A steady rest holds heavy shafts in a lathe with three rollers. Each roller turns on two taper roller bearings 32212 round a fixed 60 mm axle, and a spacer between the bearings' inner rings sets their play.

- Datum: the roller's mid-plane. The outer rings seat 13.75 mm to each side of it.
- Each inner ring's near face stands 1.75 mm farther out than its outer ring's. It reaches from 60 to 72 mm in diameter.
- Bringing the inner rings closer together reduces the play. The fitter must be able to set it.
- Oil leaves the axle through a single 4 mm radial hole at the mid-plane. It must reach both bearings, however the spacer lies on the axle.
- The roller's bore round the spacer is 98 mm and turns at up to 1,061 rev/min. Axle, inner rings and spacer stand still.
- 30 a year.

The play depends on one length, so the part is a plain sleeve whose two end faces are ground to suit the bearings. Its nominal length is 2 × (13.75 + 1.75) = 31 mm. Turned to that length, it would leave nothing to grind: the bearings' width tolerances can ask for a few tenths of a millimetre more, and grinding only shortens the sleeve. So it is turned to 32 mm, as the program draws it, and the fitter grinds it down from there.

I turn it from hollow C45 bar. It stands still with the inner rings, so it needs no hardening. The outside diameter is 68 mm and leaves 15 mm to the turning roller. At 72 mm it would use the whole face of the inner rings, but it would be 3 to 4 mm too large for the bearings' cages, which turn close round this end of the inner rings: catalogues allow a shoulder of only 68 to 69 mm here. The 60.1 mm bore slides freely over the axle.

The axle has only one oil hole at the mid-plane, and nothing keys the spacer to it. An 8 mm wide groove round the middle of the bore therefore collects the oil at any angle. It is 1.45 mm deep and leaves 2.5 mm of wall. Two opposite 4 mm holes lead from the groove into the room between the bearings, so both are fed.

CAD program (build123d, mm):

```python
"""Bearing spacer. Ground to the length that sets the taper bearings' play"""

from build123d import *

Y = Vector(0, 1, 0)
SIDES = (1, -1)
STAND, HANG = (Align.CENTER, Align.CENTER, Align.MIN), (Align.CENTER, Align.CENTER, Align.MAX)
GROOVE_W = 8
FORK = 125
AXLE_D = 60
LOCK_DEEP = 1.5
SIDE_RING_ID = 60.1
SIDE_RING_T = 19
SPACER_OD = 68  # clears the bearings' cages
SPACER_STOCK = 1  # for the fitter to grind off
TAPER_T = 29.75
TAPER_CONE = 28


def holes(at, along, d, depth, **more):
    """A row of like holes."""
    return dict(holes=[Vector(p) for p in at], along=along.normalized(), d=d, depth=depth, **more)


def mouths(row, down=0):
    return [Plane(p + row["along"] * down, z_dir=-row["along"]).location for p in row["holes"]]


def drill(*rows):
    tools = []
    for row in rows:
        steps = [(row["d"], row["depth"]), (row.get("tap"), row.get("tap_depth")), row.get("counterbore", (None, None))]
        with Locations(*mouths(row, -1)):
            tools += [Cylinder(d / 2, depth + 1, align=HANG, mode=Mode.PRIVATE) for d, depth in steps if d]
        if "countersink" in row:
            with Locations(*mouths(row)):
                tools.append(Cone(0, row["countersink"] / 2, row["countersink"] / 2, align=HANG, mode=Mode.PRIVATE))
    add(tools, mode=Mode.SUBTRACT)


def groove(start, width, floor, mouth):
    with Locations((0, 0, start)):
        add(ring(min(floor, mouth), max(floor, mouth), width), mode=Mode.SUBTRACT)


CUP_Z = FORK / 2 - SIDE_RING_T - TAPER_T
SPACER_L, SPACER_GROOVE = 2 * (CUP_Z + TAPER_T - TAPER_CONE) + SPACER_STOCK, (-GROOVE_W / 2, GROOVE_W, AXLE_D + 2 * LOCK_DEEP)
SPACER_HOLES = [holes([Y * s * SPACER_OD / 2], Y * -s, 4, 8) for s in SIDES]


def ring(inside, outside, width):
    with BuildPart() as tube:
        Cylinder(outside / 2, width, align=STAND)
        Hole(inside / 2)
    return tube.part


with BuildPart() as spacer:
    Cylinder(SPACER_OD / 2, SPACER_L)
    Hole(SIDE_RING_ID / 2)
    groove(*SPACER_GROOVE, AXLE_D)
    drill(*SPACER_HOLES)

result = spacer.part
```
